A drone's lithium battery hangs by its lid, with 17 N at full thrust. From the middle of the connector on the top face (x left/y aft, mm), the top is 81 wide and runs from y -60.3 to 119.3; the tub's edge lies 5.9 below, and its 4.4 wide bosses for 2.2 mm screws end 28 below at ±22/-50.5 and ±22/110.5. The lid slides 14 forward into hooks 12 long at y -40.5, 9.5 and 49.5, with gaps 2.3 high between x ±40.9 and ±43.25. It passes a 26 x 9 connector, and guides two side latches at y 89.5, with stems 9 wide, 3 of inward travel, hooks 6 long at x ±31 to ±35 and springs 4 across and 12 long inboard of x ±28. A rubber keypad, 30 wide and 0.8 thick, shows a key 8 wide at x -8 and a lamp window 14 wide at x 6, both 3.4 high, through the rear wall just above the tub's edge. Make 3,000 a year.

Lithium cells lie underneath, so the lid is moulded in flame-retardant polycarbonate, which is also tough enough for the lugs that carry the pack.

Three pairs of lugs, 1.8 mm thick, reach x ±43 flush with the top and leave 0.5 mm of height in the rails. Their leading ends are sloped so that they find the gaps. The mould parts through the lugs, and this avoids slides for them.

The tub's bosses end far below, so four deep wells reach down and fit 1 mm over them; short screws then do. Inside, ribs guide each latch stem, and a small cage keeps each spring in line. The top has slots 7 x 6.5 mm, which give the hooks their 3 mm of travel, and an opening 0.5 mm larger than the connector. Three small ribs trap the keypad's flange against the rear wall, so it needs no glue.

The model, in CadQuery:

```python
"""Battery lid. z = 0 is the battery's base, 46 below the top face, and the connector's middle lies at y = 12.5."""

import math
import cadquery as cq

WALL = 1.5  # moulded shells
RIB = 1  # at its tip
DRAFT = 1
RIB_DRAFT = 0.6
CORNER_R = WALL / 2
BOSS_D = 4.4
CLEAR_D = 2.5
WELL_D = 4.8
BLEND = 2
BATTERY_W, BATTERY_H, BATTERY_FROM, BATTERY_TO = 81, 46, -47, 131
BATTERY_SEAM = 40.1
BATTERY_SCREWS, BATTERY_JOINT_Z = ((22, -38), (22, 123)), 18
LUGS_Y, LUG_L, LUG_X, LUG_T = (-28, 22, 62), 12, 43, 1.8
LEAD_IN = 0.8
KEYS, KEY_H, KEYPAD_T = ((-8, 8), (6, 14)), 3.4, 0.8  # place and width of the power key and of the lamps' window
LATCH_Y = 102
LATCH_STROKE = 3
LATCH_STEM_W = 9
LATCH_TAIL_X = 28
HOOK_X = 31
HOOK_W = 4
LATCH_SPRING_D = 4
LATCH_SPRING_L = 12
CONNECTOR_Y, CONNECTOR_W, CONNECTOR_L = 8, 26, 9  # where the blade connector's halves meet
PACK_TONGUE_W = 30


def tan(degrees):
    return math.tan(math.radians(degrees))


def paired(places):
    """Places on the left, each followed by its mirror image."""
    return [(side * x, *rest) for x, *rest in places for side in (1, -1)]


def taper(x, y, root, tip, d, draft=RIB_DRAFT):
    """A boss or core pin along z, d across at its tip and wider toward its root."""
    height = root - tip
    return cq.Workplane(obj=cq.Solid.makeCone(d / 2, d / 2 + height * tan(draft), height, cq.Vector(x, y, tip)))


def wedge(x, y, root, tip, width, length, draft=DRAFT):
    """A core blade rising along z, width by length at its tip and larger toward its root."""
    growth = 2 * (tip - root) * tan(draft)
    return (
        cq.Workplane("XY", origin=(x, y, root))
        .rect(width + growth, length + growth)
        .extrude(tip - root, taper=draft)
    )


def rib(x, y, root, tip, width, length, draft=RIB_DRAFT):
    """A rib hanging along z, width by length at its tip and larger toward its root."""
    growth = 2 * (root - tip) * tan(draft)
    return (
        cq.Workplane("XY", origin=(x, y, tip))
        .rect(width, length)
        .workplane(offset=root - tip)
        .rect(width + growth, length + growth)
        .loft(combine=True)
    )


def battery_top():
    """The battery's outside from the seam to the top face."""
    rise = BATTERY_H - BATTERY_SEAM
    top_x, seam_x = BATTERY_W / 2, BATTERY_W / 2 - rise * tan(DRAFT)
    top_y, seam_y = BATTERY_H * tan(DRAFT), BATTERY_SEAM * tan(DRAFT)
    ends = (
        cq.Workplane("YZ")
        .polyline([
            (BATTERY_FROM - seam_y, BATTERY_SEAM),
            (BATTERY_TO + seam_y, BATTERY_SEAM),
            (BATTERY_TO + top_y, BATTERY_H),
            (BATTERY_FROM - top_y, BATTERY_H),
        ])
        .close()
        .extrude(100, both=True)
    )
    edge_x = BATTERY_W / 2 - LEAD_IN
    lead_in = (
        cq.Workplane("XZ")
        .polyline([
            (-edge_x - rise, BATTERY_SEAM),
            (edge_x + rise, BATTERY_SEAM),
            (edge_x, BATTERY_H),
            (-edge_x, BATTERY_H),
        ])
        .close()
        .extrude(200, both=True)
    )
    return (
        cq.Workplane("XZ")
        .polyline([(-seam_x, BATTERY_SEAM), (seam_x, BATTERY_SEAM), (top_x, BATTERY_H), (-top_x, BATTERY_H)])
        .close()
        .extrude(200, both=True)
        .intersect(ends)
        .edges("not (|X or |Y)")
        .fillet(BLEND)
        .intersect(lead_in)
    )


KEYPAD_Y = BATTERY_TO + BATTERY_H * tan(DRAFT) - WALL - 0.2  # inside the lid's rear wall
LID_Z = BATTERY_H - WALL


def tower(x, y, seat):
    """A lid's screw well; its foot fits over the boss that ends at seat."""
    foot = cq.Workplane("XY", origin=(x, y, seat))
    return (
        taper(x, y, BATTERY_H, seat - 1, WELL_D + 2 * RIB + 0.2)
        .cut(foot.circle(BOSS_D / 2 + 0.15).extrude(-1))
        .cut(foot.circle(CLEAR_D / 2).extrude(WALL))
    )


def battery_lid_room():
    inset = 2 * (WALL + 0.2)
    foot = BATTERY_SEAM - 1
    length = BATTERY_TO - BATTERY_FROM + 2 * BATTERY_H * tan(DRAFT) - inset
    room = (
        wedge(0, (BATTERY_FROM + BATTERY_TO) / 2, foot, LID_Z, BATTERY_W - inset, length)
        .edges("not <Z")
        .fillet(CORNER_R)
        .union(wedge(0, KEYPAD_Y - 1, foot, LID_Z, PACK_TONGUE_W + 0.4, 2))  # a square seat for the keypad's flange
        .union(wedge(0, LATCH_Y, foot, LID_Z, BATTERY_W + 3, LATCH_STEM_W + 0.4))
    )
    for x, width in KEYS:
        room = room.union(wedge(x, BATTERY_TO, foot, BATTERY_SEAM + KEY_H + 0.3, width + 0.3, 4))
    return room


def make_battery_lid():
    root, spring_seat = BATTERY_H - 0.5, LATCH_TAIL_X - LATCH_SPRING_L
    lid = battery_top()
    lug = ((LUG_L / 2, 0), (-LUG_L / 2, 0), (-LUG_L / 2, LEAD_IN - LUG_T), (2 * LEAD_IN - LUG_L / 2, -LUG_T), (LUG_L / 2, -LUG_T))
    for y in LUGS_Y:
        lid = lid.union(cq.Workplane("YZ", origin=(0, y, BATTERY_H)).polyline(lug).close().extrude(LUG_X, both=True))
    lid = lid.cut(battery_lid_room())
    for x, y in paired(BATTERY_SCREWS):
        lid = lid.union(tower(x, y, BATTERY_JOINT_Z))
    for side in (1, -1):  # guides for each latch, and a cage for its spring
        lid = lid.union(rib(side * (spring_seat - 0.63), LATCH_Y, root, BATTERY_SEAM, 1.2, LATCH_SPRING_D + 3.2))
        for hand in (1, -1):
            lid = lid.union(rib(side * 32, LATCH_Y + hand * (LATCH_STEM_W / 2 + 0.9), root, BATTERY_SEAM, 15, 1.2))
            lid = lid.union(rib(side * (spring_seat + 3.5), LATCH_Y + hand * (LATCH_SPRING_D / 2 + 0.8), root, BATTERY_SEAM, 8, RIB))
    for x in (-14, -2, 14):  # the keypad's flange is tucked behind these
        lid = lid.union(rib(x, KEYPAD_Y - KEYPAD_T - 1.05, root, BATTERY_SEAM + 1.5, RIB, 2))
    for x, y in paired(BATTERY_SCREWS):
        lid = lid.cut(taper(x, y, BATTERY_H + 4, BATTERY_JOINT_Z + WALL, WELL_D))
    connector = (
        cq.Workplane("XY", origin=(0, CONNECTOR_Y + CONNECTOR_L / 2, LID_Z))
        .rect(CONNECTOR_W + 0.5, CONNECTOR_L + 0.5)
        .extrude(WALL)
    )
    hooks = (
        cq.Workplane("XY", origin=(0, 0, LID_Z))
        .pushPoints(paired([(HOOK_X + (HOOK_W - LATCH_STROKE) / 2, LATCH_Y)]))
        .rect(HOOK_W + LATCH_STROKE, 6.5)
        .extrude(WALL)
    )
    return lid.cut(connector).cut(hooks)


result = make_battery_lid()
```
